A swing-down arm of about 40 kg, with a grinding spindle in it, needs its hinge pin. Measured from the outer face of the arm's left eye, that eye reaches to 31 mm, two iron lugs of the housing lie at 32 to 66 and 150 to 184 mm, and the arm's right eye at 185 to 212 mm; all are bored 25 mm except the right eye, which has 26. The pin goes in from the right and must stay fast in the housing while the arm turns 110 degrees on it, an M10 screw in the left eye, 16 mm from its outer face, clamps the lowered arm to it, a flat belt that runs past the hinge allows nothing to stand more than 6 mm out of the right eye, and 200 are needed a year.

The pin has to be tight in one place and free in three, so I give it steps that grow toward the side it enters from. From the left it is 24.96 mm, for running clearance in the left eye and an easy slide through the left lug. In the right lug it is 25.03 mm, a light press that holds it fast. In the right eye it is 25.96 mm, again with 0.04 mm of clearance. Because that eye is bored 26 mm, the press land passes through it without scraping.

A head 36 mm in diameter and under 4 mm thick ends 4 mm outside the right eye, and so stays clear of the belt.

Strength is no issue: 400 N on two sections of 25 mm is below 1 N/mm². The diameter serves stiffness, since the arm's play shows in the bore being ground. The pin is turned from C45 bar and ground on its seats, with 1 mm chamfers at the ends.

On a plain seat, the burr round the clamp screw's mark could score the left eye, which has only 0.02 mm of clearance on each side. So the pin has a groove there, 24 mm in diameter, from 10 to 22 mm from its left end. The screw bears on its floor, 0.48 mm below the seat, and 9 mm of seat on each side of the groove still carry the eye.

The model, in build123d:

```python
"""Hinge pin, along z. z = 0 is the outer face of the arm's right eye; that of the left eye, from which the brief measures, is at z = -212."""

from build123d import *

RUN = 0.04
LIGHT_PRESS = 0.03
FLOAT = 0.2
BRACKET_X = (-212, 0)
LUGS_X = ((-180, -146), (-62, -28))
HINGE_D, HINGE_EYE_D = 25, 26  # the eye under the pin's head is the wider, and lets its press land through
CLAMP_GROOVE = (24, 10, 22)  # keeps the burr of the clamp screw's mark off the left eye: diameter, start and end from the pin's left end


def outline(points):
    """A face from corners (u, v), or (u, v, radius) where they are rounded."""
    if sum(a[0] * b[1] - a[1] * b[0] for a, b in zip(points, [*points[1:], points[0]])) < 0:
        points = points[::-1]
    with BuildSketch() as sketch:
        Polygon(*[p[:2] for p in points], align=None)
        for u, v, *radius in points:
            if radius and radius[0]:
                fillet(sketch.vertices().sort_by_distance((u, v, 0))[0], radius[0])
    return sketch.sketch


def turned(profile, mode=Mode.ADD, at=Location()):
    """Revolves corners (diameter, z) or (diameter, z, radius) about the z axis of `at`."""
    face = Plane.XZ * outline([(d / 2, *rest) for d, *rest in profile])
    revolve(at * face, Axis.Z.located(at), mode=mode)


def stepped(start, *steps, bore=0, edge=0.5, at=Location()):
    """A shaft or sleeve from z = start, in steps (diameter, up to z), with both ends chamfered."""
    profile, z = [], start
    for d, end in steps:
        profile += [(d, z), (d, end)]
        z = end
    if edge:
        first, last = steps[0][0], steps[-1][0]
        profile = [(first - 2 * edge, start), (first, start + edge), *profile[1:-1], (last, z - edge), (last - 2 * edge, z)]
    turned([(bore, start), *profile, (bore, z)], at=at)


with BuildPart() as pin:
    stepped(BRACKET_X[0], (HINGE_D - RUN, BRACKET_X[0] + CLAMP_GROOVE[1]), (CLAMP_GROOVE[0], BRACKET_X[0] + CLAMP_GROOVE[2]),
            (HINGE_D - RUN, LUGS_X[1][0]), (HINGE_D + LIGHT_PRESS, LUGS_X[1][1] + 0.5), (HINGE_EYE_D - RUN, BRACKET_X[1] + FLOAT),
            (36, BRACKET_X[1] + 4), edge=1)  # its head stays out of the flat belt's track

result = pin.part
```
